On top of a transformer that stands unfenced in public, a bolted lid and a pressure relief device must be out of reach.

- Datum: middle of the tank cover's front edge, on its top face; y runs rearward.
- Lid: 446 mm wide, 725 mm long, centred at y 474, under 35 mm high with its screws.
- Relief device: 140 mm in diameter, at y 919, 96 mm high. It must be able to blow out to the rear.
- Front: a tapped bar, 400 × 30 × 15 mm, lies between this part and the tank's front plate. Two M10 bolts from the locked cabinet enter it at x ±150, 28 mm up, and stand 4 mm out of its back.
- Rear: two fixed hooks, 6 mm thick, at x ±150. Their noses point rearward, 20 to 36 mm up, from y 1016 to 1032.
- Room: x ±334 mm, 141 mm high.
- Rain; nothing may unfasten from outside.
- 200 a year.

Nothing on the outside may be undone, so the guard has no outside screws. It is set down behind its place and slid forward, and two slots of 8 × 18 mm in its rear lip pass over the hooks. The bolts from the cabinet then draw it home through the bar welded to its front lip, where 12 mm holes clear their ends.

It is a pan of 2.5 mm mild steel, laser cut and folded, with welded corners. Below their bends the side lips are 1000 mm long and meet the front and rear lips. If they were only as long as their bends, 995 mm, each corner would have a slit of 2.5 mm, too wide to weld cleanly in this sheet. The weld also fills the small notch where two bends meet. At 500 × 1005 mm it covers lid and relief device together. The height of 105 mm leaves 6.5 mm over the device. The lips stand on the tank cover, so no open gap is left under them.

Six slots of 60 × 8 mm in the rear lip, about 28 cm² in all, let the relief device blow away from anyone at the doors. The closed top sheds rain, and powder coat protects the sheet.

The model, in CadQuery:

```python
"""Handhole guard. Covers the lid and the relief device. It slides forward onto two hooks, and is bolted from inside the cabinet.

The origin is the middle of its top, 517.5 mm behind the brief's datum and 105 mm above it; the front is toward -y.
"""

import cadquery as cq

M10_WIDE = 12
GUARD_SIZE = (500, 1005)
GUARD_H = 105
GUARD_BOLT_X = 150
GUARD_BOLT_Z = 28
GUARD_SLOT = (8, 18)
GUARD_VENT = (60, 8)
GUARD_VENT_PITCH = (80, 24)
T, R = 2.5, 2.5  # sheet and its inside bend radius
FOLD = T + R


def folded(plane, size, lip, length):
    """A sheet whose two edges are turned down; its top is z = 0."""
    x = size / 2
    return (
        cq.Workplane(plane)
        .moveTo(-x, -lip)
        .vLineTo(-FOLD)
        .tangentArcPoint((FOLD, FOLD))
        .hLineTo(x - FOLD)
        .tangentArcPoint((FOLD, -FOLD))
        .vLineTo(-lip)
        .hLine(-T)
        .vLineTo(-FOLD)
        .tangentArcPoint((-R, R))
        .hLineTo(FOLD - x)
        .tangentArcPoint((-R, -R))
        .vLineTo(-lip)
        .close()
        .extrude(length / 2, both=True)
    )


def pan(size, lip):
    """A sheet with all four edges turned down and its corners welded; its top is z = 0."""
    w, d = size
    lips = (  # front and rear lips run the full width, and the side lips meet them
        cq.Workplane("XY", origin=(0, 0, -lip))
        .rect(w, d)
        .rect(w - 2 * T, d - 2 * T)
        .extrude(lip - FOLD)
    )
    return (
        folded("XZ", w, lip, d - 2 * FOLD)
        .union(folded("YZ", d, lip, w - 2 * FOLD))
        .union(lips)
    )


bolt_plane = cq.Workplane("XZ", origin=(0, 0, GUARD_BOLT_Z - GUARD_H))

bolt_holes = (
    bolt_plane.rarray(2 * GUARD_BOLT_X, 1, 2, 1)
    .circle(M10_WIDE / 2)
    .extrude(GUARD_SIZE[1])
)
hook_slots = (
    bolt_plane.rarray(2 * GUARD_BOLT_X, 1, 2, 1)
    .rect(*GUARD_SLOT)
    .extrude(-GUARD_SIZE[1])
)
vents = (  # the relief device blows out to the rear
    bolt_plane.rarray(*GUARD_VENT_PITCH, 3, 2)
    .slot2D(*GUARD_VENT)
    .extrude(-GUARD_SIZE[1])
)

result = pan(GUARD_SIZE, GUARD_H).cut(bolt_holes).cut(hook_slots).cut(vents)
```
